Behind a robot's elbow, a 39 mm cable harness hangs in a loop where a passing load could catch it. This part shields the loop from the side and holds it. Datum: the elbow axis; x along the forearm, y up, z outward from the mounting face.

- Mounting face: z 0, two M10 threads at (-150, 50) and (-150, 82), on a pad from x -168.4 to -131.6.
- Harness clamp: M8 stud at (-250, 34), on the inner side.
- Cover the loop from the clamp up to about (-385, 150), and down to about (-305, -50).
- A motor's side lies 3.5 inside z 0, so nothing but the clamp may stand inward.
- Take a 500 N knock outward at the free end.
- Dusty hall; 400 a year.

The shield hangs from two screws at one end and must stay flat on its inner side. A single plate does that without a bracket. I cut it by laser from 15 mm 6061-T6, in a bent outline that follows the harness up and down from the clamp.

A full plate is heavier than the knock requires, so a recess 7 deep is milled in the outer face. It leaves a floor of 8 within a rim, and the clamp's M8 thread goes right through that floor. Near the screws the plate keeps its full 15. Where the recess begins, 500 N at 206 mm gives 103 N m over about 1,580 mm³, or 65 MPa, well below this alloy's yield.

Tumbling takes off the sharp edges that would cut a cable's jacket, and paint follows.

The model, in CadQuery:

```python
"""Cable guard."""

import cadquery as cq

CLEAR = {3: 3.4, 4: 4.5, 5: 5.5, 6: 6.6, 8: 9, 10: 11, 12: 13.5, 16: 17.5, 20: 22}


def prism(corners, z0, z1):
    """An upright prism through corners (x, y, radius)."""
    body = cq.Workplane("XY", origin=(0, 0, z0)).polyline([(x, y) for x, y, _ in corners]).close().extrude(z1 - z0)
    for x, y, radius in corners:
        body = body.edges(cq.selectors.NearestToPointSelector((x, y, (z0 + z1) / 2))).fillet(radius)
    return body


GUARD_BOLTS = [(-150, 50), (-150, 82)]
GUARD_T, HARNESS_AT = 15, (-250, 34)
GUARD_PLAN = [(-132, 100, 12), (-168, 100, 8), (-176, 58, 16), (-328, 76, 30), (-370, 162, 8), (-402, 150, 8), (-326, -56, 20), (-290, -56, 20), (-132, 34, 12)]
RECESS = [(-196, 44, 7), (-348, 60, 7), (-313, -38, 12), (-294, -38, 12), (-196, 18, 7)]

top = cq.Workplane("XY", origin=(0, 0, GUARD_T))

guard = prism(GUARD_PLAN, 0, GUARD_T).cut(prism(RECESS, 8, GUARD_T))
# screws
guard = guard.copyWorkplane(top).pushPoints(GUARD_BOLTS).hole(CLEAR[10])
# harness clamp
guard = guard.copyWorkplane(top).pushPoints([HARNESS_AT]).hole(8)

result = guard
```
